We need the pinion that takes a servo motor's torque to the large gear round a robot's base axis. All distances run from the motor's flange face, along the shaft.

The shaft is 35 mm in diameter, with a shoulder at 6 and its end at 78.5. It has a 10 x 8 x 50 key and an M12 thread in its end. The gear has 110 teeth, module 2.5, 20°, and lies from 139 to 169; its centre is 170 mm from the shaft's. A ball bearing, 60 x 78 x 10, supports the pinion from 112 to 122. Its housing bore of 78 is also the only way in. The housing's floor lies across the pinion's end at 174, and behind it, from 182, stands the gearbox.

The stage ratio is 110:26. Peak torque is 81 N m, speed about 2,100 rpm, in grease, with frequent reversals. 200 a year.

The gear lies 60 mm beyond the end of the shaft, so the pinion is a long sleeve with its teeth at the far end. The bearing sits right beside them and takes the side force.

At 26 teeth the tip diameter is 70 mm, which passes the 78 bore. The teeth run from 137 to 171, 2 mm past the gear at each end. Peak force is 81 / 0.0325 = 2,490 N, and the root stress about 2,490 / (30 x 2.5) x 2.6 = 86 MPa. Reversals and wear call for 16MnCr5, hobbed and case-hardened, then ground in the bore and at the bearing seat.

A groove of 56 diameter lets the hob run out and leaves a 3 mm collar as the bearing's shoulder. The 35 bore ends at 79, half a millimetre past the shaft, so an end screw and washer pull the hub onto the shaft's shoulder. Beyond that the bore opens to 44 for the washer, with 7 mm left under the teeth.

The part in build123d (millimetres):

```python
"""J1 pinion."""

import math
from typing import NamedTuple
from build123d import *

GRIP = 0.01
EDGE = 0.6
HUB_KEYWAY = {6: 2.8, 8: 3.3, 10: 3.3}
PRESSURE_ANGLE, BACKLASH = 20, 0.12  # off each gear's teeth, which move in the quench
SEAL_LEAD = 20  # the angle of the cone that leads a shaft into its seal, DIN 3760
J1_MODULE, J1_TEETH, J1_FACE = 2.5, (26, 110), (331, 361)  # pinion, centre gear
J1_MOTOR_Z = 500
PINION_BEARING_Z = 378
SMALL_BEARING = (60, 78, 10)


class Motor(NamedTuple):
    """An AC servo motor: its flange face is z = 0, the shaft points to -z."""
    name: str
    square: int
    length: int
    flange: int
    pilot: float
    circle: int
    screw: int
    shaft: int
    reach: int
    key: tuple
    tip_screw: int
    grams: int


MAIN_MOTOR = Motor("AC servo motor 4.3 kW, 27 N m rated, 81 N m peak, 3000 rpm, 180 flange, with 24 V spring brake 44 N m and 23-bit absolute encoder", 180, 360, 18, 114.3, 200, 12, 35, 79, (10, 8, 50), 12, 25000)
SHAFT_SHOULDER = 6


def up(z, x=0, y=0):
    return Plane((x, y, z), (1, 0, 0), (0, 0, 1))


def polar(radius, angle):
    return radius * math.cos(math.radians(angle)), radius * math.sin(math.radians(angle))


def spin(profile, at=Plane.XY):
    """The solid of a profile of (radius, height) points about the plane's normal."""
    return at * Solid.revolve(Face(Wire.make_polygon([(r, 0, z) for r, z in profile])), 360, Axis.Z)


class Turned(NamedTuple):
    """A stepped piece about z, from start on: (diameter, the z where it ends) outside and in the bore; grooves are (diameter, from, to).
    leads: the diameters that a cone for a seal starts from, at the lower and the upper end."""
    start: float
    outside: tuple
    bore: tuple = ()
    grooves: tuple = ()
    leads: tuple = (0, 0)


def contour(start, steps, side):
    """The (radius, z) corners of steps, each edge that stands out broken; side is 1 outside and -1 in a bore."""
    points = []
    for k, (d, end) in enumerate(steps):
        low, high = (d > 0 and (n in (-1, len(steps)) or side * (d - steps[n][0]) > 1) for n in (k - 1, k + 1))
        points += [(d / 2 - side * EDGE, start), (d / 2, start + EDGE)] if low else [(d / 2, start)]
        points += [(d / 2, end - EDGE), (d / 2 - side * EDGE, end)] if high else [(d / 2, end)]
        start = end
    return points


def outer_contour(piece):
    points = contour(piece.start, piece.outside, 1)
    for d, end, way in zip(piece.leads, (0, -1), (1, -1)):
        if d:
            z, r = points[end][1], points[end + way][0]
            points[end], points[end + way] = (d / 2, z), (r, z + way * (r - d / 2) / math.tan(math.radians(SEAL_LEAD)))
    return points


def turn(piece):
    """Revolves a stepped piece into the part that is being built."""
    bore = piece.bore or ((0, piece.outside[-1][1]),)
    add(spin(outer_contour(piece) + contour(piece.start, bore, -1)[::-1]))
    for d, low, high in piece.grooves:
        add(spin([(d / 2, low), (d, low), (d, high), (d / 2, high)]), mode=Mode.SUBTRACT)


def cut_teeth(module, teeth, low, high):
    """Hobs 20 degree involute teeth into the part that is being built; one points along +x."""
    pitch = module * teeth / 2
    base, root = pitch * math.cos(math.radians(PRESSURE_ANGLE)), pitch - 1.25 * module
    involute = lambda r: math.degrees(math.tan(a := math.acos(base / max(r, base))) - a)
    half_gap = lambda r: math.degrees((math.pi * module / 2 + BACKLASH) / (2 * pitch)) + involute(r) - involute(pitch)
    radii = max(base, root + 0.4 * module), pitch + 0.2 * module, pitch + 1.1 * module
    flanks = [[polar(r, 180 / teeth + side * half_gap(r)) for r in radii] for side in (1, -1)]
    feet = [polar(root, 180 / teeth + side * half_gap(radii[0]) * 0.55) for side in (1, -1)]
    knees = [polar(root + 0.25 * module, 180 / teeth + side * half_gap(radii[0]) * 0.92) for side in (1, -1)]
    edges = [Edge.make_three_point_arc(*flank) for flank in flanks] + [Edge.make_line(flanks[0][2], flanks[1][2])]
    edges += Wire.make_polygon([flanks[0][0], knees[0], *feet, knees[1], flanks[1][0]], close=False).edges()
    gap = Pos(0, 0, low) * Solid.extrude(Face(Wire(edges)), (0, 0, high - low))
    add([Rot(0, 0, 360 * k / teeth) * gap for k in range(teeth)], mode=Mode.SUBTRACT)


def cut_keyway(motor, low, high):
    """DIN 6885, in a hub, toward +x."""
    width = motor.key[0]
    add(Solid.make_box(motor.shaft / 2 + HUB_KEYWAY[width], width, high - low, up(low, 0, -width / 2)), mode=Mode.SUBTRACT)


def tip_diameter(module, teeth):
    return module * (teeth + 2)


J1_PINION_FACE = (J1_FACE[0] - 2 - J1_MOTOR_Z, J1_FACE[1] + 2 - J1_MOTOR_Z)
PINION_SHOULDER = PINION_BEARING_Z - J1_MOTOR_Z
J1_PINION = Turned(J1_PINION_FACE[0], ((tip_diameter(J1_MODULE, J1_TEETH[0]), J1_PINION_FACE[1]), (64, PINION_SHOULDER), (SMALL_BEARING[0] + GRIP, PINION_SHOULDER + SMALL_BEARING[2] + 1), (56, -SHAFT_SHOULDER)),
                   ((44, -MAIN_MOTOR.reach), (MAIN_MOTOR.shaft, -SHAFT_SHOULDER)), ((56, J1_PINION_FACE[1], PINION_SHOULDER - 3),))  # the groove lets the hob run out

with BuildPart() as pinion:
    turn(J1_PINION)
    cut_keyway(MAIN_MOTOR, -MAIN_MOTOR.reach, -SHAFT_SHOULDER)
    cut_teeth(J1_MODULE, J1_TEETH[0], *J1_PINION_FACE)

result = pinion.part
```
